- Shields the rim of a load cell from knocks in a workshop; it carries none of the hoisted load.
- Datum: the shoulder of the steel body under the cell.
- That body is 54 mm across, with a 50.8 mm seat rising 3 mm above the shoulder.
- The cell's rim is 50 mm across and stands from 3 to 22.5 mm.
- A fixed steel head, 57.15 mm across, starts at 22 mm. Anything that bridges body and head falsifies the weight reading.
- It stays on for the cell's life and is in plain view.
- 200 a year.

The gap matters more than strength here. The ring is 18.5 mm high, which leaves 3.5 mm below the fixed head, so neither a knock nor a thick coat of paint can bridge it.

The 51 mm bore leaves 0.1 mm all round on the seat, enough for adhesive, and 0.5 mm round the cell. Bonding at the lower edge only keeps the ring on the live side of the cell. A 0.5 mm chamfer there helps it over the seat.

The outside is 54 mm, flush with the body, which makes the wall 1.5 mm. A ring this plain is turned from 6061-T6 in one setting, and aluminium adds little weight. Tumbling takes off the burrs before the red powder coat. The bore is plugged for coating and stays bare: powder lies 0.06 to 0.1 mm thick, which would take up most or all of the 0.1 mm on the seat and leave the adhesive holding on paint.

The model, in CadQuery:

```python
"""Gauge cover."""

import cadquery as cq

COVER_Z = 123
COVER_TOP = 141.5
LEAD_IN = 0.5
COVER_H = COVER_TOP - COVER_Z
COVER_BORE = 51
CELL_D = 54
COVER_OUTSIDE = [(CELL_D, 0), (CELL_D, COVER_H)]
COVER_INSIDE = [(COVER_BORE + 2 * LEAD_IN, 0), (COVER_BORE, LEAD_IN), (COVER_BORE, COVER_H)]

result = (
    cq.Workplane("XZ")
    .polyline([(d / 2, z) for d, z in COVER_OUTSIDE + COVER_INSIDE[::-1]])
    .close()
    .revolve(360, (0, 0, 0), (0, 1, 0))
)
```
